When the cover of a bench plate washer is opened, a slotted link hinged to it slides and swings on this part, until the slot's end meets it and stops the cover. The part sits on the wash bay's ABS side wall, over a 2.3 mm hole through 6.6 mm of plastic; counted from that wall, the link of glass-filled nylon runs between 0.9 and 4.9 mm, with a slot 7.2 mm wide in a bar 13 mm wide, and must not slip off sideways, while the cover's cheek sweeps past at 9.4 mm. A hand pushing the open cover with 8 N, 169 mm from its hinge, loads the part across its axis with 8 x 169 / 36 = 38 N, as the link pulls 36 mm from the hinge; 1,000 a year are needed, and they must bear daily wiping with 70% ethanol.

This is a pivot, a stop and a retainer in one, so it is a round neck with a wider head. Acetal lets the nylon link slide without grease.

The neck is 7.0 mm under the head and 6.9 mm at the wall, which gives the link 0.1 to 0.15 mm a side and the mould its draft. It is 5.3 mm long, leaving 0.4 mm between link and head. The 12 mm head overlaps the slot by 2.4 mm on each side and keeps the link on. The mould parts at the head's underside and needs no slides.

The stop load acts about 2.9 mm from the wall and tips the neck on its foot's edge, which pulls the fixing screw with 38 x 2.9 / 3.45 = 32 N.

A 3 mm hole takes a 2.9 x 13 tapping screw, which bites 6.3 mm into the wall. Its head is 2.4 mm high and sits in a recess 0.6 mm deep, so it ends 9.1 mm from the wall. Without the recess it would stand at 9.7 mm and catch the cover's cheek.

The model, in build123d:

```python
"""Stay button."""

from math import radians, tan
from build123d import *

CHEEK_DRAFT = 1
DECK_Z = 70
BAY_LEFT = -170
STAY_X = -170.5
STAY_T = 4
BUTTON_Z = 152
BUTTON_D = 7
BUTTON_HEAD = 12
BUTTON_SEAT = 1.4


def rise(run, angle):
    return run * tan(radians(angle))


UP = (Align.CENTER, Align.CENTER, Align.MIN)
BUTTON_X = BAY_LEFT - rise(BUTTON_Z - BUTTON_D / 2 - DECK_Z, CHEEK_DRAFT)
BUTTON_NECK = STAY_X + STAY_T + 0.4 - BUTTON_X

with BuildPart() as button:
    Cone(BUTTON_D / 2 - 0.05, BUTTON_D / 2, BUTTON_NECK, align=UP)
    with Locations((0, 0, BUTTON_NECK)):
        Cylinder(BUTTON_HEAD / 2, 2, align=UP)
    fillet(button.edges().group_by(Axis.Z)[-1], 1)
    with Locations((0, 0, BUTTON_NECK + 2)):
        CounterBoreHole(1.5, 2.9, 2 - BUTTON_SEAT)

result = button.part
```
